Design the lid of a sealed electronics box in a patrol robot. The box is 320 × 330 mm outside, with a flat rim 20 mm wide round its top. The rim has eight M4 threads: two on each 330 mm side, 172 mm from the middle and 90 mm to either side, and two on each 320 mm side, 177 mm from the middle and 90 mm to either side. A foam seal lies between, and spacer rings at the screws hold the lid 2 mm above the rim. The box slides out sideways, with its 330 mm side across a 396 mm opening. A fanless computer inside gives off up to 30 W. Rain can splash up from below. We build 20 a year.

A flat plate is enough here: the rim, the seal and the spacer rings do the rest. I cut it from 2 mm 5052-H32 by laser. Aluminium is over 20 times as stiff as plastic, which helps it to press the foam. I had left it bare, but that holds in the computer's heat: bare aluminium radiates little, so the lid passes only about 0.3 W for each degree between the air inside and outside. With paint on both faces it passes about 0.5 W, as a plastic lid would. It must be painted on both faces before the foam goes on.

It matches the rim's outline at 360 × 370 mm, with 20 mm corner radii, so the foam is backed over its full width. In the 396 mm opening that leaves 13 mm each side when the box is drawn out.

Eight 4.5 mm holes take M4 screws. They sit out on the rim, beyond the box's walls, so no screw opens into the inside. The longest gap between two screws is 180 mm. Whether the flat plate presses the foam evenly over that length is to be checked with a splash test.

CAD program (FreeCAD, mm):

```python
"""Box lid. The box's middle is at x = 0, y = 90, and its 330 mm sides run along y; the lid's underside is z = 0."""

import FreeCAD as App
import Part
from FreeCAD import Vector

SKIN = 2
BOX_X = 160
BOX_Y = (-75, 255)
BOX_LIP = 20
BOX_MID, BOX_L = sum(BOX_Y) / 2, BOX_Y[1] - BOX_Y[0]
SIDES = (1, -1)
CLEAR = {3: 3.4, 4: 4.5, 5: 5.5, 6: 6.6, 8: 9, 10: 11}


def lid_screws():
    return [(s * (BOX_X + BOX_LIP / 2 + 2), BOX_MID + b * 90) for s in SIDES for b in SIDES] + [(s * 90, BOX_MID + b * (BOX_L / 2 + BOX_LIP / 2 + 2)) for s in SIDES for b in SIDES]


def lid_outline():
    plate = Part.makeBox(2 * (BOX_X + BOX_LIP), BOX_L + 2 * BOX_LIP, SKIN, Vector(-BOX_X - BOX_LIP, BOX_Y[0] - BOX_LIP, 0))
    corners = [e for e in plate.Edges if e.BoundBox.ZLength > SKIN / 2]
    return plate.makeFillet(20, corners)


lid = lid_outline()
lid = lid.cut([Part.makeCylinder(CLEAR[4] / 2, SKIN + 2, Vector(x, y, -1)) for x, y in lid_screws()])

result = lid
Part.show(result)
```
